Needed: 20,000 a year of the part that closes a small servo from below and keeps its circuit board in place. Sizes are from the plan's centre, with z = 0 at the base.
- At z 4 it meets a metal band, 36 x 15 mm, corners R1, wall 1.2 mm, with corners rounded to 1.9 mm about the screws. Their 1.9 mm screw holes are open to the inside by slits 1.1 mm wide.
- Four 1.6 mm screws at x ±16.1, y ±5.6 enter from below. Their heads, 2.8 x 0.6 mm, bear at z 1.4 and must not stand out.
- The board's underside is at z 2.2, with solder ends down to z 1.6. Two pillars hold it from above at x 12.3, y ±3.6. So does the motor, 12 mm across at x -8.2, through a 0.2 mm film; its end is at z 3.2.
- A foam pad, 23 x 5 x 1.8 mm, presses the board up when squeezed by a third.
- The lead's rubber grommet needs an opening 4.6 mm wide, from z 4 down to 2.6, in the +x end.
- Dust and dew reach it.

The pad fixes the floor: squeezed by a third it is 1.2 mm thick, so the floor's top lies at z 1.0. That also leaves 0.6 mm under the solder ends.

A shallow tray with recesses and lips is a plain two-plate moulding. PA6-GF30 bears the screw heads on 2.6 mm of solid corner. The outside leans in by 1 degree for release.

The screw heads sit in corner recesses, 3.4 mm square and 1.4 mm deep, open to the sides. Four lips, 0.8 mm thick and 0.9 mm high, enter the band round its corners with 0.15 mm of play and centre the cover.

Two rests rise to z 2.05 under the pillars. They stop the board 0.15 mm down if something pushes it off them. The lead's notch has sides sloped by 3 degrees, so it leaves the mould without a slide.

The part in CadQuery (millimetres):

```python
"""Bottom cover."""

import math

import cadquery as cq

LENGTH, WIDTH, CORNER_R = 36, 15, 1
BOTTOM_H, BAND_H, DECK_H = 4, 10.5, 3
SEAM = BOTTOM_H + BAND_H + DECK_H  # the height from which MOTOR_Z is measured
WALL = 1.2
DRAFT = 1
LIP_T = 0.8
LIP_H = 0.9
LIP_DRAFT = 3
BAND_PLAY = 0.15
LEAD_IN = 0.3
ROOT_R = 0.3
SCREW_X, SCREW_Y = 16.1, 5.6  # case screws
SCREW_HOLE_D = 1.9
RECESS_R, RECESS_H, RECESS_DRAFT, BOTTOM_FLOOR, BOTTOM_EDGE_R = 1.5, 1.4, 8, 1, 0.3
PORT_R = 1.9
LIP_R = PORT_R + BAND_PLAY + LIP_T
MOTOR_L = 12
MOTOR_Z = -2.3
PILLAR_X = 12.3
BOARD_T = 0.8
FILM_T = 0.2
BOARD_TOP = SEAM + MOTOR_Z - MOTOR_L - FILM_T
REST_L, REST_Y, REST_PLAY = 2.4, 3, 0.15  # two rests under the pillars
NOTCH_W = 4.6
NOTCH_H = 2.8
SCREWS = [(sx * SCREW_X, sy * SCREW_Y) for sx in (-1, 1) for sy in (-1, 1)]


def level(z):
    return cq.Workplane("XY", origin=(0, 0, z))


def lean(height, angle):
    """How far a drafted side moves over the height."""
    return abs(height) * math.tan(math.radians(angle))


def corner_blocks(radius, z, amount, angle):
    """The four corners of the case, each rounded about its screw and narrowing from z."""
    block = cq.Sketch().rect(10, 10).vertices().fillet(radius)
    return (
        level(z)
        .rarray(2 * (SCREW_X - radius) + 10, 2 * (SCREW_Y - radius) + 10, 2, 2)
        .placeSketch(block)
        .extrude(amount, taper=angle)
    )


def inside(wall, corner_r, z, amount, angle):
    """The room within the walls and between the four screw corners, narrowing from z."""
    room = level(z).rect(LENGTH - 2 * wall, WIDTH - 2 * wall).extrude(amount, taper=angle)
    return room.cut(corner_blocks(corner_r + lean(amount, angle), z + amount, -amount, angle))


def band_lips(z, height):
    """Four lips that enter the band round its screw ports."""
    plug = inside(WALL + BAND_PLAY, PORT_R + BAND_PLAY, z, height, LIP_DRAFT)
    plug = plug.faces(">Z").edges().chamfer(LEAD_IN)
    return plug.intersect(corner_blocks(LIP_R, z, height, LIP_DRAFT))


def lead_notch():
    """Lower half of the lead's notch, seen along the lead."""
    top = NOTCH_W / 2
    bottom = top - lean(NOTCH_H / 2, LIP_DRAFT)
    floor = BOTTOM_H - NOTCH_H / 2
    return (
        cq.Workplane("YZ", origin=(LENGTH / 2 - 2 * WALL, 0, 0))
        .polyline([(-top, BOTTOM_H), (-bottom, floor), (bottom, floor), (top, BOTTOM_H)])
        .close()
        .extrude(4 * WALL)
    )


def bottom_rim(edge):
    """Edges of the underside, and those where the screw recesses meet the outer walls."""
    c = edge.Center()
    outer = abs(c.x) > LENGTH / 2 - 0.5 or abs(c.y) > WIDTH / 2 - 0.5
    return c.z < 0.01 or (c.z < RECESS_H + 0.01 and outer)


plan = cq.Sketch().rect(LENGTH, WIDTH).vertices().fillet(CORNER_R)
cover = level(BOTTOM_H).placeSketch(plan).extrude(-BOTTOM_H, taper=DRAFT)
cover = cover.cut(corner_blocks(RECESS_R + lean(RECESS_H, RECESS_DRAFT), 0, RECESS_H, RECESS_DRAFT))
cover = cover.edges().filter(bottom_rim).fillet(BOTTOM_EDGE_R)

# inside
cover = cover.cut(inside(WALL, LIP_R, BOTTOM_H, BOTTOM_FLOOR - BOTTOM_H, DRAFT))
cover = (
    cover.faces(cq.selectors.NearestToPointSelector((0, 0, BOTTOM_FLOOR)))
    .edges()
    .fillet(ROOT_R)
)

rest_h = BOARD_TOP - BOARD_T - REST_PLAY - BOTTOM_FLOOR
rest_y = (REST_Y + (WIDTH - WALL) / 2) / 2
rests = (
    level(BOTTOM_FLOOR)
    .pushPoints([(PILLAR_X + REST_PLAY, -rest_y), (PILLAR_X + REST_PLAY, rest_y)])
    .rect(
        REST_L + 2 * lean(rest_h, DRAFT),
        (WIDTH - WALL) / 2 - REST_Y + 2 * lean(rest_h, DRAFT),
    )
    .extrude(rest_h, taper=DRAFT)
)
cover = cover.union(rests)
cover = cover.union(band_lips(BOTTOM_H, LIP_H))
cover = cover.cut(lead_notch())
cover = cover.cut(
    level(0).pushPoints(SCREWS).circle(SCREW_HOLE_D / 2).extrude(BOTTOM_H + LIP_H)
)

result = cover
```
